- Joins a robot's forearm tube to the housing of its first wrist joint.
- All heights are from the housing's face.
- Housing: 79 mm register, 7 mm deep; in its floor twelve M3 threads on a 71.5 mm circle, the first at 15°, and a 3 mm dowel at 0° that stands 3.5 mm proud.
- Tube: 89 mm outside, its end on the housing's face, bored to 83 mm for 37 mm. Six holes for countersunk M4 screws, 25 mm up, at 0° and every 60°.
- The joint's leads come through a 36 mm opening in the middle.
- Everything has to fit inside the tube. Sealant at the tube's end keeps spray out.
- Bending up to 70 N m.
- Make 400 a year.

The difficulty is that the M3 circle lies within the wall that has to carry the tube. A plain ring outside the screw heads would be under 3 mm thick, which is little for the M4 threads.

I turn the spigot from 6061 tube with a 60 mm bore and mill twelve flutes, 8 mm wide, down its outside. Each gives a screw head and its key a straight way to a 3.5 mm thick foot. An M3 × 10 screw then has 6.5 mm in the housing. At 70 N m the most loaded screw sees 4 × 70 / (12 × 0.0715) = 330 N, which is little for an M3.

The foot is 78.85 mm across for the register. Above the face the body grows to 82.96 mm, a hand fit in the tube, and ends 36 mm up. The lands between the flutes are 11.5 mm thick, and six of them carry the radial M4 threads.

CAD program (build123d, mm):

```python
"""Wrist spigot."""

import math
from dataclasses import dataclass
from build123d import *

FOREARM = 586
SLIP = 0.04  # off a shaft that is pushed home by hand
PLAY = 0.15  # off a register that goes into a milled casting
FLAT_PLAY = 0.15  # off the motor shaft's driving flats; retaining compound fills it under the wave generator, and the brake's disc slides on it
LEAD_IN = 0.5
EDGE = 0.3
POINT = 140  # drill point
PITCH = {2: 0.4, 2.5: 0.45, 3: 0.5, 4: 0.7, 5: 0.8, 6: 1.0, 8: 1.25}
CLEAR = {2: 2.4, 2.5: 2.9, 3: 3.4, 4: 4.5, 5: 5.5, 6: 6.6, 8: 9}
HEAD = {2: 3.8, 2.5: 4.5, 3: 5.5, 4: 7, 5: 8.5, 6: 10, 8: 13}  # ISO 4762
SUNK = 2.24  # ISO 10642 head over thread
CAP_GAP = 0.8
CORNER = 3  # cast inside corners
PILOT = 1.5
SEAL_WIDTH = 4
NOSE = 4  # of the motor shaft, in front of the wave generator
ENCODER_STEP = 2
READ_GAP = 0.5
RING_HUB = 3
READ_HEAD = 2.5
BRACKET = 1.5


@dataclass(frozen=True)
class Plug:
    """A keyed plug for a side-entry socket."""

    wires: int
    pitch: float
    reach: float  # how far it stands out of its socket
    depth: float  # how far its contacts go into the socket
    height: float  # of its middle over the board
    plus_last: bool = False  # its plus pole lies on the other hand

    offsets = property(lambda p: [(k - (p.wires - 1) / 2) * p.pitch for k in range(p.wires)])
    poles = property(lambda p: p.offsets[::-1] if p.plus_last else p.offsets)  # plus, then return


XT30 = Plug(2, 5, 7, 8, 2.6)
MICRO_FIT, MICRO_FIT_3 = Plug(2, 3, 7.7, 6.4, 2.4), Plug(3, 3, 7.7, 6.4, 2.4)  # Micro-Fit+, crimped, 13 A steady; with two poles it passes a 9 mm bore


@dataclass(frozen=True)
class Size:
    """One size of joint. Its z runs from the driven face to the cap, its x toward the branch."""

    name: str
    d: float  # barrel
    front: float  # from the driven face to the branch's axis
    rear: float  # from the branch's axis to the top of the cap
    branch: float  # from the barrel's axis to the branch's face
    branch_d: float
    blend: float
    cap: float
    cap_rim: float
    screw: float  # joint faces and circular spline
    small: float  # cap, encoder bracket and brake
    wall: float
    bore: float
    land: float
    bulkhead: float
    opening: float
    face: tuple  # register, its depth, screw circle, screws, screw length
    rim: float
    head_room: float  # over the flange's screws
    roller_type: str
    cross_roller: tuple  # bore, outside, width
    nip: float  # off the length of its seat, so that the clamp disc bears on the narrowest inner ring; at the wrist the thread runs out in it
    lip_seal: tuple  # shaft, outside
    ring: float
    stub: float  # of the output flange, from the bearing to the flexspline
    disc: float
    disc_screws: tuple  # thread, length, circle
    tie_circle: float
    tie_lengths: tuple  # through the housing, through the drive alone
    sleeve_dowel: float  # length
    gear: int
    ratio: int
    cup: tuple  # outside, length to the teeth
    boss: tuple  # outside, height, bore
    boss_screws: tuple  # thread, length, circle
    spline: tuple  # outside, width, screw circle, screws, screw length
    sleeve_d: float
    sleeve_wall: float
    stator: tuple  # outside, bore, stack
    bearing: tuple  # name, bore, outside, width
    shaft_seal: float
    circlip: tuple  # groove, thickness
    tube: tuple  # outside, bore
    tube_bearing: tuple  # name, bore, outside, width
    tube_seal: float
    plate: float
    rear_screws: tuple  # lengths: rear plate, encoder bracket
    bracket_dowel: tuple  # diameter, length
    brake: tuple  # outside, length, screw length
    rings: tuple  # output encoder, motor encoder
    board: tuple  # outside, centre hole
    way: float  # radius at which the leads rise beside the motor
    lead_way: float  # width of the motor lead's notches in sleeve and bulkhead
    leads: tuple  # a power wire, the data lead, a motor wire
    plugs: tuple  # power from the branch, power in the cable tube, motor
    feed: tuple  # where the branch's power lead comes up beside the board, its heading from there, and its straight run
    motor_run: float  # the same run for the motor's lead
    data_heading: float  # of the data lead from the cable tube
    gap_pads: tuple  # place and turn of each
    ratings: tuple  # motor N m, watts, brake N m, joint rated, joint peak, degrees a second
    grams: tuple  # gear set, stator, rotor, brake, crossed roller bearing

    length = property(lambda s: s.front + s.rear)
    inside = property(lambda s: s.d - 2 * s.wall)
    sink = property(lambda s: s.face[1])
    z_end = property(lambda s: s.length - s.cap - CAP_GAP)
    lug = property(lambda s: s.small + 0.9)
    cap_circle = property(lambda s: s.d - 2 * s.lug - 0.4)
    lug_bore = property(lambda s: s.cap_circle - 2 * s.lug + 1)
    post_circle = property(lambda s: (s.sleeve_d + s.stator[0]) / 2)
    brake_circle = property(lambda s: s.brake[0] - HEAD[s.small] - 2)
    shaft_d = property(lambda s: s.bearing[1])
    hub_flats = property(lambda s: s.shaft_d - 2.4)
    flats = property(lambda s: s.hub_flats - FLAT_PLAY)
    turns = property(lambda s: s.bearing[3] + 0.5)
    tail = property(lambda s: s.shaft_d - 3)
    tip = property(lambda s: s.tube[0] - 1)
    pad = property(lambda s: s.small + 0.5)
    z_rim = property(lambda s: s.rim - s.sink)
    z_ring = property(lambda s: s.z_rim + s.screw + s.head_room)
    z_roller = property(lambda s: s.z_ring + s.ring)
    z_disc = property(lambda s: s.z_roller + s.cross_roller[2])
    z_boss = property(lambda s: s.z_disc + s.stub)
    z_teeth = property(lambda s: s.z_boss + s.cup[1])
    z_nose = property(lambda s: s.z_teeth - NOSE)
    z_gear = property(lambda s: s.z_teeth + s.spline[1])
    z_case = property(lambda s: s.z_gear - PILOT)
    z_wall = property(lambda s: s.z_gear + s.screw + 0.5)
    z_seat = property(lambda s: s.z_wall + s.sleeve_wall)
    z_tie = property(lambda s: s.z_seat + s.bulkhead)
    z_closing = property(lambda s: s.z_seat - s.screw - 0.8)
    z_bearing = property(lambda s: s.z_wall + SEAL_WIDTH + 1)
    z_collar = property(lambda s: s.z_bearing + s.bearing[3])
    z_stack = property(lambda s: s.z_collar + 1.5)
    z_stack_end = property(lambda s: s.z_stack + s.stator[2])
    z_rear_bearing = property(lambda s: s.z_stack_end + 1)
    z_plate = property(lambda s: s.z_rear_bearing + s.bearing[3])
    z_brake = property(lambda s: s.z_plate + s.plate)
    z_encoder = property(lambda s: s.z_brake + s.brake[1] + 0.8)
    z_shaft_end = property(lambda s: s.z_encoder + RING_HUB)
    z_tip = property(lambda s: s.z_shaft_end + READ_GAP)
    z_track = property(lambda s: s.z_tip + ENCODER_STEP)
    z_bracket = property(lambda s: s.z_track + READ_GAP + READ_HEAD)
    z_table = property(lambda s: s.z_bracket + BRACKET)
    z_board = property(lambda s: s.z_table + s.pad)


WRIST = Size(
    "Wrist", d=88, front=59, rear=52, branch=55, branch_d=87, blend=8, cap=3.2, cap_rim=7, screw=3, small=2.5,
    wall=4, bore=78, land=16, bulkhead=5, opening=36, face=(79, 7, 71.5, 12, 10), rim=3.5, head_room=0.5,
    roller_type="RB3510", cross_roller=(35, 60, 10), nip=1.2, lip_seal=(40, 47), ring=5, stub=3, disc=4.8, disc_screws=(),
    tie_circle=71.5, tie_lengths=(50, 40), sleeve_dowel=14,
    gear=17, ratio=100, cup=(44, 15), boss=(33, 3.5, 16), boss_screws=(4, 12, 25), spline=(60, 6.5, 54, 8, 12),
    sleeve_d=64, sleeve_wall=3, stator=(55, 37, 13), bearing=("6705", 25, 32, 4), shaft_seal=32, circlip=(22.9, 1.2),
    tube=(12, 9.5), tube_bearing=("6701", 12, 18, 4), tube_seal=18, plate=4.5, rear_screws=(8, 30), bracket_dowel=(2, 10), brake=(52, 10, 10), rings=(29, 44),
    board=(70, 16), way=37.3, lead_way=12, leads=(2.3, 3, 1.5), plugs=(XT30, MICRO_FIT, MICRO_FIT_3), feed=(37, -3, 200, 5), motor_run=4.4, data_heading=262,
    gap_pads=(),
    ratings=(0.55, 170, 0.5, 40, 70, 180), grams=(150, 168, 45, 115, 130),
)
TUBE_END = FOREARM - WRIST.branch
SPIGOT_D = 83
SPIGOT_LENGTHS, SPIGOT_BORES = (26, 36), (68, 60)  # elbow, wrist
FLUTE = 8  # in the wrist spigot, over each screw
TUBE_SCREWS = (123, 506)  # from the elbow's axis along the forearm; six countersunk M4 at each
TUBE_SCREW_ANGLES = range(0, 360, 60)


def around(d, angles):
    return [(d / 2 * math.cos(math.radians(a)), d / 2 * math.sin(math.radians(a))) for a in angles]


def evenly(count):
    """Angles of a screw circle that leaves 0 free for a dowel."""
    return [(k + 0.5) * 360 / count for k in range(count)]


def outline(corners):
    """Radius and z round a half section, from corners given as diameter, z and a chamfer."""
    points, out = [Vector(c[0] / 2, c[1]) for c in corners], []
    for k, (corner, p) in enumerate(zip(corners, points)):
        sides = (points[k - 1], points[(k + 1) % len(points)])
        out += [p + (q - p).normalized() * corner[2] for q in sides] if len(corner) > 2 else [p]
    return [(p.X, p.Y) for p in out]


def section(corners, rounded=(), radius=CORNER):
    """The sketch of a half section; the corners numbered in rounded get a radius."""
    with BuildSketch(Plane.XZ) as half:
        with BuildLine():
            Polyline(outline(corners), close=True)
        make_face()
        spots = [Vector(corners[k][0] / 2, corners[k][1]) for k in rounded]
        if spots:
            fillet([v for v in half.vertices() if any((Vector(v) - p).length < 1e-6 for p in spots)], radius)
    return half.sketch


def turned(corners):
    with BuildPart() as piece:
        revolve(section(corners), Axis.Z)
    return piece.part


def top(z):
    return Plane.XY.offset(z)


def under(z):
    """A face that looks down; its x is the piece's."""
    return Plane((0, 0, z), x_dir=(1, 0, 0), z_dir=(0, 0, -1))


def side(angle, radius, z, x=0):
    """A face that looks outward from an upright axis; its x is the piece's z."""
    way = Vector(*around(2, [angle])[0])
    return Plane(way * radius + Vector(x, 0, z), x_dir=(0, 0, 1), z_dir=way)


@dataclass
class Holes:
    """Like holes in one face: drilled, tapped, reamed, or flat at the bottom."""

    name: str
    on: Plane
    at: list
    d: float
    depth: float
    kind: str = "drill"
    sink: float = 0
    pitch: float = 0
    past: float = 1  # how far the drill goes beyond the reamer

    lead = property(lambda h: h.pitch or PITCH[h.d])
    drill = property(lambda h: round(h.d - (h.lead if h.kind == "tap" else 0.2 * (h.kind == "ream")), 2))
    drilled = property(lambda h: h.depth + (2 * h.lead if h.kind == "tap" else h.past * (h.kind == "ream")))
    tip = property(lambda h: h.drilled + (h.kind != "flat") * h.drill / 2 / math.tan(math.radians(POINT / 2)))
    places = property(lambda h: [h.on.location * Pos(*p) for p in h.at])


def tapped(name, on, at, d, depth, pitch=0):
    return Holes(name, on, at, d, depth, "tap", pitch=pitch)


def tapped_through(name, on, at, d, thickness, pitch=0):
    return tapped(name, on, at, d, thickness + 2.2 * (pitch or PITCH[d]), pitch)


def cleared(name, on, at, screw, thickness, sunk=False):
    return Holes(name, on, at, CLEAR[screw], thickness + 0.5, sink=round(SUNK * screw, 2) * sunk)


def drill(*patterns):
    """Cuts the holes out of the piece that is being built."""
    for h in patterns:
        mouth = [(h.sink, 1), (h.sink, 0), (h.d, (h.d - h.sink) / 2)] if h.sink else [(h.d, 0)]
        floor = [(h.drill, -h.depth), (h.drill, -h.drilled)] if h.drilled > h.depth else []
        tool = turned([(0, mouth[0][1]), *mouth, (h.d, -h.depth), *floor, (0, -h.tip)])
        with Locations(*h.places):
            add(tool, mode=Mode.SUBTRACT)


def flange_holes(on, face, screw, thickness):
    """The holes of a flange that sits in a joint face."""
    return [
        cleared("flange screw holes", on, around(face[2], evenly(face[3])), screw, thickness),
        Holes("dowel hole", on, around(face[2], [0]), screw, thickness + 1, "ream"),
    ]


def spigot_threads(frame, z, bore):
    return [tapped_through("tube screw thread", Plane(frame * side(a, SPIGOT_D / 2, z).location), [(0, 0)], 4, (SPIGOT_D - bore) / 2) for a in TUBE_SCREW_ANGLES]


def wrist_spigot_section():
    # Sits in the first wrist joint's housing, whose face is at z = 0
    bore, register, spigot, end = SPIGOT_BORES[1], WRIST.face[0] - PLAY, SPIGOT_D - SLIP, SPIGOT_LENGTHS[1]
    return [(bore, -WRIST.sink, LEAD_IN), (register, -WRIST.sink, LEAD_IN), (register, 1), (spigot, 1, EDGE), (spigot, end, LEAD_IN), (bore, end, LEAD_IN)]


def wrist_spigot_holes():
    screws, dowel = flange_holes(under(-WRIST.sink), WRIST.face, WRIST.screw, WRIST.rim)
    return {
        "bottom": [screws, dowel],
        "side": spigot_threads(Location(), TUBE_END - TUBE_SCREWS[1], SPIGOT_BORES[1]),
    }


with BuildPart() as spigot:
    revolve(section(wrist_spigot_section()), Axis.Z)
    with BuildSketch(top(WRIST.z_rim)):
        with PolarLocations(WRIST.face[2] / 2 + FLUTE / 2, WRIST.face[3], evenly(WRIST.face[3])[0]):
            SlotCenterToCenter(FLUTE, FLUTE)
    extrude(amount=SPIGOT_LENGTHS[1] - WRIST.z_rim, mode=Mode.SUBTRACT)
    for patterns in wrist_spigot_holes().values():
        drill(*patterns)

result = spigot.part
```
